- Closes the opening in a robotic mower's tail and carries what faces the charging station.
- Datum: the opening's centre, at the wall's inner face. The wall is 2.5 mm thick; the opening is 68 × 66 mm at the inner face and widens outward. An outside rebate, 1.3 mm deep, reaches 1.8 mm beyond that size all round at its floor.
- Two charging contacts, 24 × 17 mm of 0.6 mm strip with a leg at each end, centred 15 mm to each side and 3 mm down. The station presses 10 N on each; they carry 25.4 V.
- An infrared window, 56 × 16 mm, centred 22 mm down, with a 10 mm receiver behind it.
- A pull-out key, 12 × 22 mm, 18 mm left and 19.5 mm up. A service cover, 32 × 24 mm, 13 mm right and 19.5 mm up.
- Nothing may show on the outside that lets a thief unscrew the panel.
- Sun, rain and hosing. 50,000 a year.

Everything here is seen and stands in the sun, so the panel is moulded in ASA. It is 3 mm thick and drops into the opening from outside. A lip in the rebate stops it, so the station's push goes straight into the wall.

None of the panel's own screws may show, so four bosses on the back, 8 mm each side and 28.5 mm up and down, take clamps from inside that draw the lip home. Sealant then only has to keep water out.

The face lies 1.5 mm below the wall's surface, which shelters the contacts. Each contact's legs pass through slots and are folded over behind. The contacts are only 6 mm apart, so a rib 1.2 mm high stands between them against bridging by wet grass. The infrared window is glued into a pocket 1.5 mm deep. A low rim surrounds the key. A small post on the back takes the sprue, which keeps the gate's mark out of sight.

CAD program (CadQuery, mm):

```python
"""Tail panel."""

import math
import cadquery as cq

WALL = 2.5
DRAFT = 0.8
TAIL_WINDOW = (34, 127, 193)  # half width, bottom, top
SMALL_PILOT = 2.3
SMALL_BOSS = 5.8
PANEL_Z = 160
CONTACT = (24, 17, 0.6)
CONTACT_AT = [(15, -3)]
PANEL_FACE, PANEL_BACK, PANEL_LIP = 1, -2, (1.7, 1.2)  # from the inside of the wall; the width of its lip, and the floor of the wall's rebate
PANEL_SCREW = (8, 28.5)
PANEL_BOSS = -9.5
PANEL_GATE, WINDOW_GATE = (0, 10, 4), 20  # x, y, d of the post for its sprue; x of the window's sprue, over a pocket
IR_WINDOW, SERVICE_AT, SERVICE_SIZE, KEY_AT, KEY_SIZE = (0, -22, 56, 16), (-13, 19.5), (32, 24), (18, 19.5), (12, 22)


def tan(degrees):
    return math.tan(math.radians(degrees))


def at(z, x=0, y=0):
    """A workplane that looks up from a height."""
    return cq.Workplane("XY", origin=(x, y, z))


def down(z, y=0):
    """A workplane that looks down from a height."""
    return cq.Workplane(cq.Plane((0, y, z), (1, 0, 0), (0, 0, -1)))


def rounded(wide, high, radius):
    return cq.Sketch().rect(wide, high).vertices().fillet(radius).reset()


def cones(points, z0, z1, d0, d1):
    """Round bosses or holes, d0 across at z0 and d1 across at z1 above it."""
    cone = cq.Solid.makeCone(d0 / 2, d1 / 2, z1 - z0)
    return at(z0).pushPoints(points).eachpoint(lambda place: cone.moved(place), True)


def boss(points, tip, root, d):
    """Drafted round bosses that are d across at their tips."""
    return cones(points, tip, root, d, d + 2 * (root - tip) * tan(DRAFT))


def tail_window(grow=0):
    half, low, high = TAIL_WINDOW
    return rounded(2 * (half + grow), high - low + 2 * grow, 4 + grow)


def service_screws():
    (x, y), (wide, high) = SERVICE_AT, SERVICE_SIZE
    return [(x + way * (wide / 2 - 4), y - way * (high / 2 - 4)) for way in (1, -1)]


wide, high, thick = CONTACT
contact_x, contact_y = CONTACT_AT[0]
lip, floor = PANEL_LIP
middle = (TAIL_WINDOW[1] + TAIL_WINDOW[2]) / 2 - PANEL_Z
screws = [(side * PANEL_SCREW[0], way * PANEL_SCREW[1]) for side in (1, -1) for way in (1, -1)]
service_points = [(-x, y) for x, y in service_screws()]

# the plate and its lip, with a flared recess in the face
panel = at(floor, y=middle).placeSketch(tail_window(lip)).extrude(WALL - floor, taper=1)
panel = panel.union(down(floor, middle).placeSketch(tail_window(-0.3)).extrude(floor - PANEL_BACK, taper=1))
flare = (WALL - PANEL_FACE) * tan(30)
panel = panel.cut(down(WALL, middle).placeSketch(tail_window(-1.4 + flare)).extrude(WALL - PANEL_FACE, taper=30))

# bosses on the back
panel = panel.union(boss(screws, PANEL_BOSS, PANEL_BACK + 1, SMALL_BOSS))
panel = panel.union(boss([PANEL_GATE[:2]], PANEL_BOSS, PANEL_BACK + 1, PANEL_GATE[2]))
panel = panel.union(boss(service_points, -7, -1, 5))

# between the contacts
panel = panel.union(at(0, y=contact_y).rect(3, high).extrude(PANEL_FACE + 1.2, taper=10))

# a rim round the key
key_wide, key_high = KEY_SIZE[0] + 0.8, KEY_SIZE[1] + 0.8
rim = (
    at(0, -KEY_AT[0], KEY_AT[1])
    .placeSketch(rounded(key_wide + 2.8, key_high + 2.8, 2.4 + 1.4))
    .extrude(PANEL_FACE + 1.2, taper=3)
    .cut(at(0, -KEY_AT[0], KEY_AT[1]).placeSketch(rounded(key_wide, key_high, 2.4)).extrude(PANEL_FACE + 2))
)
panel = panel.union(rim)

# pockets for the window and the service socket
panel = panel.cut(at(PANEL_FACE - 1.5, *IR_WINDOW[:2]).placeSketch(rounded(*IR_WINDOW[2:], 3)).extrude(2.5))
panel = panel.cut(at(PANEL_FACE - 1, -SERVICE_AT[0], SERVICE_AT[1]).placeSketch(rounded(14, 9, 2)).extrude(2))

# openings behind the window and the key, and room for the window's sprue
panel = panel.cut(at(-3).moveTo(*IR_WINDOW[:2]).circle(10 / 2).moveTo(-KEY_AT[0], KEY_AT[1]).circle(9 / 2).extrude(5))
panel = panel.cut(at(-1.1).moveTo(WINDOW_GATE, IR_WINDOW[1]).circle(5 / 2).extrude(1.1))

# screw holes
pilot, pilot_top = SMALL_PILOT + 0.1, PANEL_BACK + 0.2
panel = panel.cut(cones(screws, PANEL_BOSS, pilot_top, pilot, pilot - 2 * (pilot_top - PANEL_BOSS) * tan(0.6)))
panel = panel.cut(at(-6).pushPoints(service_points).circle(1.7 / 2).extrude(8))

# slots for the contacts
slots = [(side * contact_x + way * (wide / 2 - 1.5 * thick), contact_y) for side in (1, -1) for way in (1, -1)]
panel = panel.cut(at(-3).pushPoints(slots).rect(3 * thick + 0.1, high + 0.2).extrude(5))

result = panel
```
